On the far side of a robot's elbow, this lid carries the pivot about which the joint turns, and its end stop. The origin is the joint axis. The housing's edge runs from x = −50 to 62 and down to y = −50, with a 50 mm round at the lower left and a 45° cut from (27, −50) to (62, −15). It offers M3 threads at (55, −12), (20, −43), (−44, 10) and (−44, 45), and 3 mm dowels at (−44, 28) and (55, 18).

The pivot has a spigot 36.07 across and 6 long. A 10 mm stop pin at (−27.9, 27.9) takes 48 N m of joint torque, which acts 7.5 outside the lid. A 3 mm setting pin enters at (32.2, −27). The arm's plate, with a radius of 52, turns 1 mm outside. A separate cover closes the housing above and must lift off past that plate. The yearly need is 50.

The stop governs this lid: 48 / 0.0395 = 1215 N on a pin that sticks out. Held in 6 mm of plate, it would press about 230 MPa on the hole's edge, close to the yield of 6061. A boss on the inside, 16 across and 4 high, lengthens the grip to 10 and brings that down to about 100 MPa. The rest can stay 6 thick, which matches the pivot's spigot.

The pivot is pressed into a 36.00 bore, 0.07 tight. Two dowels place the lid, so that the pivot lines up with the drive on the other side. Four countersunk M3 screws hold it and stay clear of the turning plate.

The upper edge passes 53 from the axis, 1 outside the plate's radius, and then falls at 30°, so the cover beyond it comes off with the plate in place. The lid is milled and painted, with the fits masked.

The model, in CadQuery:

```python
"""Elbow lid."""

import math
import cadquery as cq

ZERO_PIN = 3
ZERO_AT = (42, 320)  # radius and angle
CLEARANCE = 3.4  # ISO 273, medium
COUNTERSINK = 2.24  # ISO 10642, times the thread
SCREW = 3
DOWEL = 3
LEAD_IN = 0.5
PRESS, SLIP = 0.02, 0.02  # a dowel's hole under and over its size
STOP_PIN = 10
J3_STOP = (39.5, 135)
STOP_BOSS = (16, 4)
TURRET_HALF = 45
LID_T = 6
ELBOW_R = 52
ELBOW_FRONT, ELBOW_TOP, ELBOW_BACK, ELBOW_SHOULDER, ELBOW_HEEL, ELBOW_EDGE = 50, 103, 62, 51, -15, 2
ELBOW_SEAM, ELBOW_SEAM_FALL = ELBOW_R + 1, 30  # between the lid, which carries the pivot, and the cover, which lifts off past the cheek
ELBOW_LID_SCREWS, ELBOW_DOWELS = [(55, -12), (20, -43), (-44, 10), (-44, 45)], [(-44, 28), (55, 18)]
PIVOT_SPIGOT = 36


def polar(radius, angle):
    return radius * math.cos(math.radians(angle)), radius * math.sin(math.radians(angle))


LID_FACE = LID_T - TURRET_HALF


def on_slope(x, angle, radius):
    """The point at x on the line that touches a circle at that angle."""
    return x, (radius - x * math.cos(math.radians(angle))) / math.sin(math.radians(angle))


def under_seam(radius):
    """All that lies below a seam which passes J3 at that distance."""
    far, knee = ELBOW_TOP, radius * math.tan(math.radians(ELBOW_SEAM_FALL / 2))
    return (
        cq.Workplane("XY")
        .polyline([(-far, -far), (far, -far), on_slope(far, 90 - ELBOW_SEAM_FALL, radius), (knee, radius), (-far, radius)])
        .close()
        .extrude(-2 * TURRET_HALF)
        .edges(cq.selectors.NearestToPointSelector((knee, radius, -TURRET_HALF)))
        .fillet(radius / 2)
    )


toe = ELBOW_BACK - ELBOW_FRONT - ELBOW_HEEL  # the heel's chamfer runs at 45 degrees

# on the far side
lid = (
    cq.Workplane("XY", origin=(0, 0, -TURRET_HALF))
    .polyline([
        (-ELBOW_FRONT, -ELBOW_FRONT),
        (toe, -ELBOW_FRONT),
        (ELBOW_BACK, ELBOW_HEEL),
        (ELBOW_BACK, ELBOW_SHOULDER),
        (0, ELBOW_TOP),
        (-ELBOW_FRONT, ELBOW_TOP),
    ])
    .close()
    .extrude(LID_T)
    .edges("|Z and (not (<X and <Y))")
    .fillet(3)
    .edges("|Z and <X and <Y")
    .fillet(ELBOW_FRONT)
    .faces("<Z")
    .edges()
    .fillet(ELBOW_EDGE)
    .intersect(under_seam(ELBOW_SEAM))
)

stop_boss = (
    cq.Workplane("XY", origin=(0, 0, LID_FACE))
    .pushPoints([polar(*J3_STOP)])
    .circle(STOP_BOSS[0] / 2)
    .extrude(STOP_BOSS[1])
)
lid = lid.union(stop_boss)

# the seat of the pivot and the screws, from the outside; y is mirrored there
outside = cq.Workplane(cq.Plane(origin=(0, 0, -TURRET_HALF), xDir=(1, 0, 0), normal=(0, 0, -1)))
lid = (
    lid.copyWorkplane(outside)
    .pushPoints([(0, 0)])
    .cskHole(PIVOT_SPIGOT, PIVOT_SPIGOT + 2 * LEAD_IN, 90)
    .copyWorkplane(outside)
    .pushPoints([(x, -y) for x, y in ELBOW_LID_SCREWS])
    .cskHole(CLEARANCE, COUNTERSINK * SCREW, 90)
)

# dowels, zero pin and stop pin
top = cq.Workplane("XY")
lid = (
    lid.copyWorkplane(top)
    .pushPoints(ELBOW_DOWELS)
    .hole(DOWEL + SLIP)
    .copyWorkplane(top)
    .pushPoints([polar(*ZERO_AT)])
    .hole(ZERO_PIN)
    .copyWorkplane(top)
    .pushPoints([polar(*J3_STOP)])
    .hole(STOP_PIN - PRESS)
)

result = lid
```
